A lid is wanted for a small amplifier box that hangs beside a press, in oil mist and within reach of tools and elbows. Datum: centre of the box rim.

- Rim: 190 x 75 mm, corner radius 5. Inside, each corner has a post, 13 x 23. An 8 mm counterbore for a fixing screw opens in its top at (±88.5, ±21), and the screw's hole runs out through the back; gasket and lid must cover it.
- M4 threads in the posts at (±88.5, ±31).
- A rubber gasket, 1 mm thick, covers the rim and is squeezed to 0.8.
- Nothing in the box stands above the rim.
- Screw heads must not stand proud. The box is opened only for calibration.

Quantity: 400 a year.

The screws sit only at the corners, 177 mm apart, so the lid must be stiff enough to squeeze the gasket between them. A flat sheet would bow. I cast a shallow tray, 14 mm high, with a 5 mm roof and 5 mm side walls.

With a solid rubber gasket this tray would still bow too much. Squeezed by a fifth, rubber of 60 Shore A pushes back with at least 0.9 MPa. On two long strips 4.5 mm wide that is 8 N/mm, which if it stayed so high would bow the tray (I about 4900 mm⁴) by 0.3 mm over 177 mm. The rubber eases as the tray bows, so the two settle at 0.2 x 0.3 / (0.2 + 0.3) = 0.12 mm or more. In the middle at most 0.08 mm of the 0.2 mm squeeze would be left, so a solid gasket would not be squeezed to 0.8 and oil mist could get in at the long sides. I therefore ask the gasket's designer for 1 mm closed-cell NBR sponge, which needs only about 0.06 MPa and bows the tray by 0.02 mm, so that 0.18 mm of the squeeze is left in the middle. Its screw holes are to be 9 mm wide, which leaves 2 mm of sponge between each hole and the hollow. In them I put four plain M4 washers, 0.8 thick, which stop the squeeze at 0.8. The model below shows only the lid, whose flat rim suits both.

Hollowing it 9 mm deep saves about 270 g and keeps the section even for casting. The hollow leaves posts above those of the box, so each screw clamps its washer between solid metal. Their heads sit in 8 mm counterbores, 6 deep.

Sand casting in A356 needs only a simple pattern at this volume. The sides have 1.5° of draft and the outer edge a 1.5 mm radius. The rim is faced flat for the gasket, and its cut edge is broken by 0.4.

The model, in FreeCAD:

```python
"""Box lid, drawn upside down: z = 0 is the outside of its roof, 14.8 above the box rim, and z runs down toward the box."""

import math

import FreeCAD as App
import Part
from FreeCAD import Vector

EDGE_BREAK = 0.4  # on cut edges that a hand meets
CLEARANCE_HOLE = {3: 3.4, 4: 4.5, 5: 5.5, 6: 6.6, 8: 9, 10: 11}
COUNTERBORE = {4: 8, 5: 10, 6: 11, 8: 14}
CASE_EDGE = 1.5
BOX_LENGTH = 190
BOX_WIDTH = 75
BOX_CORNER = 5
BOX_DRAFT = 1.5
LID_HEIGHT = 14
BOX_WALL, BOX_POST, BOX_BLEND, BOX_FLOOR_BLEND = 5, (13, 23), 3.5, 2
LID_SCREWS = [(i * 88.5, j * 31) for i, j in ((1, 1), (-1, 1), (-1, -1), (1, -1))]  # each clamps a washer, 0.8 thick, that stops the sponge gasket's squeeze
LID_SINK = 6


def drilled(d, depth, x, y):
    return Part.makeCylinder(d / 2, depth, Vector(x, y, 0))


def countersunk(d, x, y):
    return Part.makeCone(d / 2, 0, d / 2, Vector(x, y, 0))


def counterbored(d, sink, depth, x, y):
    return [drilled(COUNTERBORE[d], sink, x, y), drilled(CLEARANCE_HOLE[d], depth, x, y)]


def rim(piece, z):
    """The edges that lie flat at that height."""
    return [e for e in piece.Edges if abs(e.CenterOfMass.z - z) < 0.01]


def rounded(points, corner, inset, z):
    """A counterclockwise outline of square corners, rounded, then moved inward by inset."""
    arcs = []
    for i, (x, y) in enumerate(points):
        p = Vector(x, y, z)
        u = (Vector(*points[i - 1], z) - p).normalize()
        v = (Vector(*points[(i + 1) % len(points)], z) - p).normalize()
        turn = v.cross(u).z  # 1 at an outer corner, -1 at an inner one
        p = p + (u + v) * (turn * inset)
        r = corner - turn * inset
        middle = p + (u + v) * (r * (1 - math.sqrt(0.5)))
        arcs.append((p + u * r, middle, p + v * r))
    edges = []
    for i, (start, middle, end) in enumerate(arcs):
        edges.append(Part.Arc(start, middle, end).toShape())
        edges.append(Part.LineSegment(end, arcs[(i + 1) % len(arcs)][0]).toShape())
    return Part.Wire(edges)


def drafted(points, corner, bottom, top):
    """Full size at the top, narrower toward the bottom."""
    inset = (top - bottom) * math.tan(math.radians(BOX_DRAFT))
    return Part.makeLoft([rounded(points, corner, inset, bottom), rounded(points, corner, 0, top)], True, True)


def box_outline():
    x, y = BOX_LENGTH / 2, BOX_WIDTH / 2
    return [(x, -y), (x, y), (-x, y), (-x, -y)]


def box_room():
    x0, y0 = BOX_LENGTH / 2 - BOX_POST[0], BOX_WIDTH / 2 - BOX_POST[1]
    x1, y1 = BOX_LENGTH / 2 - BOX_WALL, BOX_WIDTH / 2 - BOX_WALL
    return [
        (x1, -y0), (x1, y0), (x0, y0), (x0, y1),
        (-x0, y1), (-x0, y0), (-x1, y0), (-x1, -y0),
        (-x0, -y0), (-x0, -y1), (x0, -y1), (x0, -y0),
    ]


def box_body(height):
    body = drafted(box_outline(), BOX_CORNER, 0, height)
    return body.makeFillet(CASE_EDGE, rim(body, 0))


def box_hollow(height):
    """Open at z = height; it leaves a post in each corner."""
    hollow = drafted(box_room(), BOX_BLEND, BOX_WALL, height)
    return hollow.makeFillet(BOX_FLOOR_BLEND, rim(hollow, BOX_WALL))


lid = box_body(LID_HEIGHT)
lid = lid.makeChamfer(EDGE_BREAK, rim(lid, LID_HEIGHT))
lid = lid.cut(box_hollow(LID_HEIGHT))
for x, y in LID_SCREWS:
    for tool in counterbored(4, LID_SINK, LID_HEIGHT, x, y):
        lid = lid.cut(tool)
    lid = lid.cut(countersunk(COUNTERBORE[4] + 2 * EDGE_BREAK, x, y))

result = lid
Part.show(result)
```
